- End wall of a cable junction box on the mast of a robot. It comes off together with the box's cover sheet to give access.
- Datum: x = 0 at the box's outer end plane, positive away from the box; y outward from the mast's flat face; z up from the box's lower edge.
- The cover sheet meets the wall's inner face. Its outline runs along the top at z = 205, down a 50 x 50 bevel, and down the front at y = 120.
- The mast has M6 threads at x = 23, z = 21, 97 and 173.
- A circuit board inside ends at x = -6.
- Indoors, dusty; no load beyond handling.
- 300 a year.

The wall must close the box's end and hold the cover to the mast, with its screws reachable while the box is shut. One sheet with one bend does this: 3 mm DC01, laser-cut and folded to an L.

The wall stands 120 mm out from the mast and is 205 mm high. Its upper outer corner is cut off at 50 mm to follow the cover sheet, which is welded to its inner face. At 3 mm thick it leaves 3 mm to the circuit board.

The foot turns away from the box and reaches 42 mm along the mast. Three 6.6 mm holes take the M6 screws there, where a key has free access. Undoing them releases wall and cover as one piece, and the wiring stays in place. The inside bend radius equals the sheet's thickness, which suits ordinary press brake tools.

The model, in FreeCAD:

```python
"""Box side. Here the box's outer end plane lies at x = -80, and y points into the mast, so that the wall stands at negative y."""

import math
import FreeCAD as App
import Part
from FreeCAD import Vector

BOX_X, BOX_Z, BOX_DEPTH, BOX_CHAMFER, BOX_T = (-151, -80), (1495, 1700), 120, 50, 3
BOX_SCREWS_X = (-168, -57)
BOX_SCREWS_Z = (1516, 1592, 1668)
CLEAR = {3: 3.4, 4: 4.5, 5: 5.5, 6: 6.6, 8: 9, 10: 11, 12: 13.5, 16: 17.5}


def folded(start, corner, end, t, r):
    """Section of a sheet bent once, from along x to along -y: the line is its outer face; r is the inside radius."""
    outer = r + t
    cx, cy = corner[0] + outer, corner[1] - outer
    k = math.sqrt(0.5)
    a = Vector(start[0], start[1], 0)
    b = Vector(cx, cy + outer, 0)
    c = Vector(cx - outer, cy, 0)
    d = Vector(end[0], end[1], 0)
    e = Vector(end[0] + t, end[1], 0)
    f = Vector(cx - r, cy, 0)
    g = Vector(cx, cy + r, 0)
    h = Vector(start[0], start[1] - t, 0)
    edges = [
        Part.LineSegment(a, b).toShape(),
        Part.Arc(b, Vector(cx - outer * k, cy + outer * k, 0), c).toShape(),
        Part.LineSegment(c, d).toShape(),
        Part.LineSegment(d, e).toShape(),
        Part.LineSegment(e, f).toShape(),
        Part.Arc(f, Vector(cx - r * k, cy + r * k, 0), g).toShape(),
        Part.LineSegment(g, h).toShape(),
        Part.LineSegment(h, a).toShape(),
    ]
    return Part.Face(Part.Wire(edges))


high, x = BOX_Z[1] - BOX_Z[0], BOX_X[1]
wall = folded((x + 42, 0), (x - BOX_T, 0), (x - BOX_T, -BOX_DEPTH), BOX_T, BOX_T).extrude(Vector(0, 0, high))

corners = [(-BOX_DEPTH - 1, high - BOX_CHAMFER - 1), (BOX_CHAMFER + 1 - BOX_DEPTH, high + 1), (-BOX_DEPTH - 1, high + 1)]
points = [Vector(x - 10, y, z) for y, z in corners]
window = Part.Face(Part.makePolygon(points + points[:1])).extrude(Vector(20, 0, 0))
wall = wall.cut(window)

for z in BOX_SCREWS_Z:
    wall = wall.cut(Part.makeCylinder(CLEAR[6] / 2, 10, Vector(BOX_SCREWS_X[1], -5, z - BOX_Z[0]), Vector(0, 1, 0)))

result = wall
Part.show(result)
```
